- Seals a plastic cap on the end of a robot joint against dust and splashes.
- The housing is a barrel 152 mm in diameter, cut off at 17° to the square. Its wall at the cut is 3.5 to 4.3 mm thick.
- The cap's seat is parallel to the cut, 2.7 mm from it. It is a ledge that covers only about the outer 2 mm of the rim, inside a skirt that reaches down past the cut. Four screws hold the cap at this distance by standing on posts inside.
- No pressure difference and no movement.
- The cap comes off for service.
- 5 to 40 °C, coolant mist.
- 1,000 a year.

A round barrel cut at 17° has an elliptical rim, so a round gasket would miss the wall at the long ends. The outline is 152 mm by 152 / cos 17° = 158.9 mm, and the hole 144 by 150.6 mm. That gives a band about 4 mm wide which follows the wall. The cap's ledge squeezes about the outer 2 mm of it, and the skirt keeps it from creeping outward.

The posts fix the gap, so thickness alone sets the squeeze: 4 mm pressed to 2.7 mm is about a third. Soft foam takes that without bending a plastic cap between its four screws, where solid rubber would push it up. It must be closed-cell nitrile foam: open cells would soak up the coolant and let it through.

The part is flat, so it is die cut from sheet with a simple blade tool.

The part in FreeCAD (millimetres):

```python
"""Large cap gasket."""

import math

import FreeCAD as App
import Part
from FreeCAD import Vector

SLANT = 17  # of a cap's rim
GASKET = 4
GASKET_WIDTH = 4

dia = 152
radius = dia / 2


def gasket_axes(radius):
    """Half axes of its outline and of its hole."""
    return [(r / math.cos(math.radians(SLANT)), r) for r in (radius, radius - GASKET_WIDTH)]


def elliptic_disc(major, minor):
    edge = Part.Ellipse(Vector(0, 0, 0), major, minor).toShape()
    return Part.Face(Part.Wire([edge])).extrude(Vector(0, 0, GASKET))


outline, hole = [elliptic_disc(*axes) for axes in gasket_axes(radius)]
gasket = outline.cut(hole)

result = gasket
Part.show(result)
```
